Seal the flat joint between the two halves of an actuator's greased gearbox against dust and water jets, from -20 to 60 °C. Measured from the output shaft's axis, the joint is 68.8 mm wide with a round end centred at x = -74; at the other end it widens to 74 mm and bulges to x = 38. The housing walls are 3.2 mm thick, and M5 bolts pass at (±22, ±30) and (-102, 0), with 4 mm dowels at (-55, ±29.3). The bolts' full clamping force goes through the joint, and the faces must stay 0.45 mm apart because shaft end play of 0.15 mm depends on it. We need 6,000 a year.

The joint has to seal and also keep its thickness. Rubber would creep under the bolts and change the shaft's end play, so I use vulcanised fibre, 0.5 mm thick, which clamps down to 0.45 mm and resists grease. It swells when wet, so how well it keeps that thickness outdoors is to be tested.

It is cut from sheet with a steel-rule die. Such a die needs webs of about 3 mm, and that sets the details. The band follows the 3.2 mm walls and widens round each fastener. The bolt holes are 5.5 mm, with about 3 mm of material on their inner side.

The dowel holes are 4 mm, the dowels' own size, so the dowels hold the gasket in place while the case is closed. A disc of 10 mm round each one keeps 3 mm of web there too.

CAD program (build123d, mm):

```python
"""Case gasket."""

from build123d import *

MOTOR_X = -74
BOLTS = [(x, y) for x in (-22, 22) for y in (-30, 30)]
CLEAR = {4: 4.5, 5: 5.5}  # ISO 273 holes
GASKET = 0.5
BOX_X, BOX_Y, BOX_CROWN, CROWN_Y, BOX_R, WALL = 28, 37, 38, 27, 34.4, 3.2
PAD_CROWN = 34.7
END_SCREW = (-102, 0)
DOWELS = [(-55, -29.3), (-55, 29.3)]
DOWEL_D = 4


def pad_outline(crown, corner=4, inset=0):
    """The wide end of the gearbox: straight sides, crowned ends."""
    x, y = BOX_X - inset, CROWN_Y
    with BuildSketch() as sketch:
        RectangleRounded(2 * x, 2 * (BOX_Y - inset), corner)
        with BuildLine():
            ThreePointArc((x, -y), (crown, 0), (x, y))
            Line((x, y), (-x, y))
            ThreePointArc((-x, y), (-PAD_CROWN, 0), (-x, -y))
            Line((-x, -y), (x, -y))
        make_face()
        fillet([v for v in sketch.vertices() if abs(abs(v.Y) - y) < 0.01], 5)
    return sketch.sketch


def box_outline(corner=4):
    with BuildSketch() as sketch:
        add(pad_outline(BOX_CROWN, corner))
        with Locations((MOTOR_X / 2, 0)):
            SlotCenterToCenter(-MOTOR_X, 2 * BOX_R)
        fillet([v for v in sketch.vertices() if abs(abs(v.Y) - BOX_R) < 0.01 and v.X > MOTOR_X / 2], 1)
    return sketch.sketch


def box_room(end_boss=(12, 12)):
    """Inside the gearbox walls at the joint."""
    with BuildSketch() as sketch:
        Circle(BOX_Y - WALL)
        with Locations((MOTOR_X / 2, 0)):
            SlotCenterToCenter(-MOTOR_X, 2 * (BOX_R - WALL))
        with Locations(*BOLTS):
            Circle(5.8, mode=Mode.SUBTRACT)
        with Locations(*DOWELS):
            Circle(3.6, mode=Mode.SUBTRACT)
        with Locations(END_SCREW):
            RectangleRounded(*end_boss, 3.5, mode=Mode.SUBTRACT)
        for step in (-2.5, 4.5, -2):
            offset(amount=step)
    return sketch.sketch


with BuildPart() as gasket:
    with BuildSketch():
        add(box_outline())
        add(box_room(), mode=Mode.SUBTRACT)
        with Locations(*BOLTS, END_SCREW):
            Circle(CLEAR[5] / 2, mode=Mode.SUBTRACT)
        with Locations(*DOWELS):
            Circle(DOWEL_D / 2 + 3)
            Circle(DOWEL_D / 2, mode=Mode.SUBTRACT)
    extrude(amount=GASKET)

result = gasket.part
```
